We need an upright that holds a control console and a scenery plate above the rear rail of an indoor show robot. Two stand side by side, so four a year.

Heights are from the rail's top face. The plate rests at 240 mm. Each end takes a bonded plug: a head 10 mm square and 3 mm thick, and a shank 7.8 mm square, tapped M3 across, 13 mm from the head's outer face. That screw enters from the front.

M3 bolts run front to back: one for a brace at 93 mm, two for the console at 169 and 201 mm. Brace and console lie on the rear face. Each bolt comes with a sleeve, 5 mm across and 9 mm long, put in from the front to take the bolt's pull.

A hand strikes the console with 45 N, 30 mm behind the posts' axes, shared equally by both.

The plugs ask for an 8 mm square bore, and stock 10 × 10 × 1 mm tube in 6063-T6 has it. The tube is sawn to 234 mm, as the two plug heads make up the rest of the 240.

All holes are drilled in a jig. Each bolt gets a 3.4 mm hole in the rear wall and a 5.2 mm hole in the front wall. The sleeve drops through the larger one and bears on the inside of the rear wall, flush with the front, so a tightened bolt squeezes the sleeve and not the tube. The plug screws need the front wall only, 10 mm from each end.

The blow gives each post 22.5 N × 30 mm = 675 N mm. At a bolt hole the section modulus is about 60 mm³, so the stress is 11 MPa. Even three times that at the hole's edge is far below the yield of about 170 MPa.

The model, in build123d:

```python
"""Post. It is drawn lying along x, about its middle: x = 0 is 120 mm above the rail's top face, +x is up and -y is the front."""

import math
from build123d import *

SIDES = (-1, 1)
M3_CLEAR = 3.4
TUBE, TUBE_WALL, TUBE_R = 10, 1, 1
FRAME_L, END_RAIL_L = 1200, 410
RAIL_Y, RAIL_Z = 190, 70
PLUG_HEAD = 3
PLUG_CROSS = 13
RAIL_L = FRAME_L - 2 * TUBE  # rails and posts are measured over their plugs
RAIL_TOP = RAIL_Z + TUBE / 2
FRONT_SPARE_X, REAR_SPARE_X = -456, 197  # a spare hole in each long rail
PIVOT_X = -160
GUIDE_X = -80
RIB_X = 70
CROSS_X = (PIVOT_X, GUIDE_X, RIB_X)
POST_X, POST_L = 40, 240
POST_TOP = RAIL_TOP + POST_L
STRUT_X, STRUT_END = 138, 7  # foot of a strut, which rises at 45 degrees; tube beyond each bolt
STRUT_SPAN = (STRUT_X - POST_X) * math.sqrt(2)
STRUT_Z = RAIL_Z + STRUT_X - POST_X
BOLT_SLEEVE_HOLE = 5.2
CASTOR_X = 534
SADDLE_BOLT = 35
CLIP_X = -270
CLIP_SCREW = -16
PANEL_BOLTS = [(side * POST_X, z) for side in SIDES for z in (244, 276)]


def tube(length, across=(), upright=()):
    """across, upright: (x, diameter, side) of the holes along y and along z; side 0 goes through both walls."""
    with BuildPart() as bar:
        with BuildSketch(Plane.YZ):
            RectangleRounded(TUBE, TUBE, TUBE_R)
            Rectangle(TUBE - 2 * TUBE_WALL, TUBE - 2 * TUBE_WALL, mode=Mode.SUBTRACT)
        extrude(amount=length / 2, both=True)
        for holes, way in ((across, Vector(0, 1, 0)), (upright, Vector(0, 0, 1))):
            for x, diameter, side in holes:
                with Locations(Plane(Vector(x, 0, 0) + way * side * TUBE / 2, z_dir=way)):
                    Cylinder(diameter / 2, TUBE if side else 2 * TUBE, mode=Mode.SUBTRACT)
    return bar.part


def pair(x, diameter=M3_CLEAR, side=0):
    return [(end * x, diameter, side) for end in SIDES]


def sleeved(side, *places):
    """A bolt's hole through both walls, opened up on one side for its sleeve."""
    return [hole for x in places for hole in ((x, M3_CLEAR, -side), (x, BOLT_SLEEVE_HOLE, side))]


RAIL_HOLES = pair(RAIL_L / 2 - PLUG_CROSS, side=1) + sleeved(1, *[a * CASTOR_X + b * SADDLE_BOLT for a in SIDES for b in SIDES])
POST_BOLTS = [z - POST_TOP + POST_L / 2 for z in (STRUT_Z, PANEL_BOLTS[0][1], PANEL_BOLTS[1][1])]
TUBES = {  # length, holes across, holes upright
    "front rail": (RAIL_L - 2 * PLUG_HEAD, sleeved(-1, *CROSS_X), RAIL_HOLES + [(CLIP_X + CLIP_SCREW, 2.2, -1), (FRONT_SPARE_X, M3_CLEAR, 1)]),
    "rear rail": (RAIL_L - 2 * PLUG_HEAD, sleeved(1, *CROSS_X) + sleeved(-1, -STRUT_X, STRUT_X) + [(REAR_SPARE_X, M3_CLEAR, -1)], RAIL_HOLES + pair(POST_X)),
    "end rail": (END_RAIL_L, sleeved(1, -RAIL_Y, RAIL_Y), []),
    "post": (POST_L - 2 * PLUG_HEAD, pair(POST_L / 2 - PLUG_CROSS, side=-1) + sleeved(-1, *POST_BOLTS), []),
    "strut": (round(STRUT_SPAN) + 2 * STRUT_END, sleeved(1, -STRUT_SPAN / 2, STRUT_SPAN / 2), []),
}

result = tube(*TUBES['post'])
```
